This part gives a spring damper its footing on a lower wishbone. Datum is the axis of the ball joint cup, 40 mm in diameter, at the height of the leg axes.

Two legs of 25 mm steel tube run inboard from the cup, each at 40 degrees to the line square to the car. The damper's bolt lies 90 mm inboard, 55 mm toward the near end of the car and 35 mm up. Two upright steel lugs, 4 mm thick and 32 mm long, hold it. Their inner faces are 30 mm apart, centred on that 55 mm.

A bump loads the damper with 2.7 kN; its top leans inboard by 24 degrees. Stones and salt water reach the part. Quantity: 120 a year.

The damper stands close to one leg, so the part must pass some of its force across to the other.

- **Form:** a flat plate of S235, 4 mm thick, lies on top of both tubes and is welded to them. It is laser cut and needs no bend.
- **Outline:** it runs from 114 to 40 mm inboard of the cup. Its far edge follows the leg 6 mm outside the axis, measured along the car, which leaves a ledge for the weld. The near edge begins and ends in the same way, but beside the damper it bulges to 79 mm, 5 mm past the outer lug. There it stands up to 14 mm from the leg's axis, measured square to the leg, and the tube reaches only 12.5 mm. That leaves no ledge, so the near leg is welded from below, in the groove between plate and tube.
- **Strength:** at the damper the leg axes are 151 mm apart, and the force acts 20.5 mm from the nearer one. Its upright share is 2.7 x cos 24° = 2.47 kN, of which the far leg takes 2.47 x 20.5 / 151 = 0.34 kN. At the inner lug, 113 mm away, that makes 38 N m on a section of 74 x 4 mm, or about 190 MPa. The yield point is 235 MPa, so the reserve is small. Welded edges help, but I do not count on them.

The part in OpenSCAD (millimetres):

```openscad
/*
Damper gusset. Bridges the legs of a lower wishbone, under the damper's foot.

x runs outward from the car's middle, with the cup's axis at x = 425; y runs from that axis toward the near end of the car.
z = 0 is the middle of the plate's thickness, 14.5 mm above the leg axes.
*/

$fn = 96;

PLATE = 4;
KINGPIN_X = 425;
CASTER_Y = 7;  // the lower ball joint lies so far toward the car's end, the upper as far back: 4 degrees of caster, 19 of trail
LEG_ANGLE = 40;
DAMPER_Y = 62;
DAMPER_FOOT = [335, 205];
EYE_L = 30;

function unit(v) = v / norm(v);
function xy(c) = [c[0], c[1]];

// The centre of the arc of radius r that rounds corner p, between its neighbours a and b.
function arc_centre(a, p, b, r) =
    let (u = unit(a - p), v = unit(b - p), half = acos(u * v) / 2)
    p + unit(u + v) * r / sin(half);

// A convex face through corners [x, y, r], rounded by r.
module outline(corners) {
    n = len(corners);
    hull()
        for (k = [0 : n - 1])
            translate(arc_centre(xy(corners[(k + n - 1) % n]), xy(corners[k]), xy(corners[(k + 1) % n]), corners[k][2]))
                circle(r = corners[k][2]);
}

x0 = DAMPER_FOOT[0] - 24;
x1 = DAMPER_FOOT[0] + 18;
x2 = KINGPIN_X - 40;
function leg(x) = (KINGPIN_X - x) * tan(LEG_ANGLE) + 6;
lugs = DAMPER_Y - CASTER_Y + EYE_L / 2 + PLATE + 5;

linear_extrude(height = PLATE, center = true)
    outline([[x0, -leg(x0), 4], [x2, -leg(x2), 6], [x2, leg(x2), 6], [x1, lugs, 6], [x0, leg(x0), 4]]);
```
